A small indoor helicopter needs a light cover for its nose and flanks that comes off for repair and stays on in a crash; 200,000 are needed a year. With the mast on z, the floor at z = 0 and the nose toward -x (mm), it is held by two frame pegs on a line along y at x 0.9, z 44.6, each 1.8 across from a shoulder at y ±12.8 to its tip at ±15.2, and by a 1.2 tapping screw that rises at x -55.5 through a tab whose top is at z 22.4, and reaches z 25.4. It must clear an electronics tray (x -51 to -18, y ±8.2, z 20 to 34; its front slopes back from x -51 at z 23 through x -46 at z 26 to x -42 at the top, and a screw lug within y ±6.4 stands before the slope, out to x -49 and up to z 29), a mast housing (y ±6.4, up to z 47.4, with a deck of y ±4.9 up to 49.7), a gear drum of radius 16 up to z 31.4 and blades that dip to z 57, and leave the sensors under the tray a free view down.

The cover must spring over two pegs and weigh little, so it is a polypropylene shell, moulded with a 0.8 mm wall. Each flank bends out about 2 mm to pass its peg tip, then a 2 mm hole drops over the 1.8 mm peg. A raised pad, 4.6 across, stiffens the skin round that hole.

The drum is wider than the shell's inside. The lower rim therefore climbs from z 17 under the tray to z 44 at the rear and passes over the drum. The belly stays open for the sensors. Behind x -5 the top is cut down to about z 48, which leaves the deck free; the highest point, z 55.2, stays under the blades.

A boss of 2.8 mm with a 0.95 mm pilot takes the nose screw. The core draws downward, so the lower flank steps out by 0.25 mm and does not tuck under. The window is a 0.4 mm step, and the inside follows it to keep the wall even.

CAD program (build123d, mm):

```python
"""Canopy."""

from functools import cache
from math import hypot
from build123d import *

LOW = (Align.CENTER, Align.CENTER, Align.MIN)
canopy_rows = [
    (16, -65.1, 3.6, 15.9), (19, -64.9, 3.6, 15.8), (22, -64.5, 3.6, 15.7), (25, -62.9, 3.6, 15.6), (28, -60.4, 3.8, 15.5),
    (31, -57.6, 4.0, 15.4), (34, -54.6, 4.3, 15.3), (37, -51.1, 4.6, 15.1), (40, -46.8, 4.9, 14.8), (43, -41.5, 5.2, 14.4),
    (46, -35.2, 5.4, 13.9), (49, -27.3, 5.3, 13.3), (52, -21.2, 4.9, 12.8), (55, -18.9, 4.6, 12.4), (58, -18.0, 4.4, 12.1)]
canopy_beam_x, canopy_end_x, canopy_roof_run = -6, 24, 1.2
canopy_flank = [(0.2, 0.43), (0.55, 0.84), (1, 1)]  # shares of length and width from the roof's edge to the beam
canopy_wall, window_step = 0.8, 0.4
canopy_rim = [(-67, 21.5), (-64, 21.5), (-61, 20.3), (-57, 19.4), (-52.5, 18.8), (-47, 18.7), (-40, 19), (-36, 18.1), (-30, 17),
              (-21.7, 17.6), (-21.3, 19.7), (-18.8, 22.9), (-18.1, 26), (-16.6, 27.9), (-7, 34), (2.6, 38.1), (10.7, 41.4), (18.6, 44), (19.3, 45.5)]
canopy_notch = [(-5.2, 48.4), (-6.2, 49.4), (-3.4, 54.3)]
canopy_top = [(18.5, 47.4), *canopy_notch, (-4.2, 55.2), (-19, 53.4), (-67, 53.4)]
window_sill = [(-61.5, 28.9), (-57.8, 26.2), (-46.5, 26.5), (-39.2, 31.6), (-30.9, 37), (-18, 42.2)]
window_brow = [(-18, 43.5), (-23.7, 43.8), (-28.7, 44.8), (-33, 46)]
cowl_tongue = [(-41.8, 3.1), (-35.1, 5.2), (-32.4, 6.9)]
cowl_flank = [(-29.4, 9.3), (-25.1, 11.2), (-17, 13.7)]
roof_slot = [(-33, 1.4), (-24.8, 2.1)]
peg_at = (0.9, 44.6)
peg_d = 1.8
shoulder_rib, peg_pad_d, relief = [(-17.2, 41), (0.9, 44.2), (0.9, 45.5)], 4.6, 0.25
chine = [(-60.5, 16.5), (-60.5, 19), (-56, 21.6), (-37, 21.9), (-17, 22.4), (-17, 16.5)]  # the flank steps out here, and does not tuck under
skirt = [(-38.8, 16.3), (-35.6, 20.5), (-20, 19.1), (-20, 16.3)]
nose_screw_x, nose_boss_d, nose_tab_z = -55.5, 2.8, 22.4
screw_pilot = 0.95


def both_sides(half):
    """A closed outline from its half on one side of the x axis."""
    return [*half, *[(x, -y) for x, y in reversed(half) if y]]


def waterline(z, front, roof, beam):
    """The canopy's front at height z, from beam to beam."""
    run = canopy_beam_x - front - canopy_roof_run
    half = [(front + canopy_roof_run + along * run, roof + across * (beam - roof)) for along, across in [(0, 0), *canopy_flank]]
    points = [*[Vector(x, -y, z) for x, y in reversed(half)], Vector(front, 0, z), *[Vector(x, y, z) for x, y in half]]
    stations = [-8.7, -5.3, -2.7, -1, 0, 1, 2.7, 5.3, 8.7]
    return Edge.make_spline(points, [Vector(-run / 7.4, 0, 0), Vector(run / 7.4, 0, 0)], parameters=stations, scale=False)


@cache
def canopy_hull(inset):
    """The solid under the canopy's skin, or under a skin that lies inset below it."""
    lines = [waterline(*row) for row in canopy_rows]
    shares = [0.5 + (k / 8) * (0.2 + 0.3 * abs(k) / 8) for k in range(-8, 9)]
    spots = [[line.position_at(s) for s in shares] for line in lines]
    sections = []
    for k, line in enumerate(lines):
        points = []
        for i, share in enumerate(shares):
            inward = line.tangent_at(share).cross(Vector(0, 0, 1))
            rise = spots[min(k + 1, len(lines) - 1)][i] - spots[max(k - 1, 0)][i]
            points.append(spots[k][i] + inward * inset * hypot(1, rise.dot(inward) / rise.Z))
        step = (points[1] - points[0]).length
        bow = Edge.make_spline(points, [Vector(-step, 0, 0), Vector(step, 0, 0)], parameters=list(range(len(points))), scale=False)
        aft = Vector(canopy_end_x - canopy_beam_x + abs(inset), 0, 0)
        corners = [points[-1], points[-1] + aft, points[0] + aft, points[0]]
        sections.append(Wire([bow, *[Edge.make_line(a, b) for a, b in zip(corners, corners[1:])]]))
    return Solid.make_loft(sections)


def window_layer(depth, side_view, top_view):
    """What lies over the window's floor at that depth under the skin, with as wide a margin round the window."""
    with BuildPart() as layer:
        with BuildSketch(Plane.XZ):
            Polygon(*side_view, (side_view[-1][0], 51), (side_view[0][0], 51), align=None)
            if depth:
                offset(amount=depth, kind=Kind.INTERSECTION)
        extrude(amount=20, both=True)
        with BuildSketch():
            Polygon(*both_sides([*top_view, (-12, top_view[-1][1])]), align=None)
            if depth:
                offset(amount=-1.5 * depth, kind=Kind.INTERSECTION)
        extrude(amount=60, mode=Mode.SUBTRACT)
        add(canopy_hull(depth + window_step), mode=Mode.SUBTRACT)
    return layer.part


@cache
def canopy_skin():
    """The canopy as a solid, with the shoulder ribs, chines and skirts, the window's step, the roof slot and the peg holes."""
    with BuildPart() as skin:
        with BuildSketch(Plane.XZ):
            for outline in (shoulder_rib, chine):
                Polygon(*outline, align=None)
            with Locations(peg_at):
                Circle(peg_pad_d / 2)
        extrude(amount=20, both=True)
        add(canopy_hull(-relief), mode=Mode.INTERSECT)
        add(canopy_hull(0))
        with BuildPart():
            with BuildSketch(Plane.XZ):
                Polygon(*skirt, align=None)
            extrude(amount=20, both=True)
            add(canopy_hull(-2 * relief), mode=Mode.INTERSECT)
        add(window_layer(0, window_sill + window_brow, cowl_tongue), mode=Mode.SUBTRACT)
        with BuildSketch(Plane.XY.offset(42)):
            Polygon(*both_sides(roof_slot), align=None)
        extrude(amount=12, mode=Mode.SUBTRACT)
        with BuildSketch(Plane.XZ):
            Polygon(*canopy_rim, *canopy_top, align=None)
            with Locations(peg_at):
                Circle(peg_d / 2 + 0.1, mode=Mode.SUBTRACT)
        extrude(amount=20, both=True, mode=Mode.INTERSECT)
    return skin.part


@cache
def canopy_room():
    """The hollow of the canopy, round the boss for the nose screw."""
    with BuildPart() as room:
        add(canopy_hull(canopy_wall))
        add(window_layer(canopy_wall, window_sill, cowl_tongue + cowl_flank), mode=Mode.SUBTRACT)
        with Locations((nose_screw_x, 0, nose_tab_z)):
            Cone(nose_boss_d / 2, nose_boss_d / 2 + 0.2, 14, align=LOW, mode=Mode.SUBTRACT)
            Cylinder(screw_pilot / 2, 6, align=LOW)
    return room.part


with BuildPart() as canopy:
    add(canopy_skin())
    add(canopy_room(), mode=Mode.SUBTRACT)

result = canopy.part
```
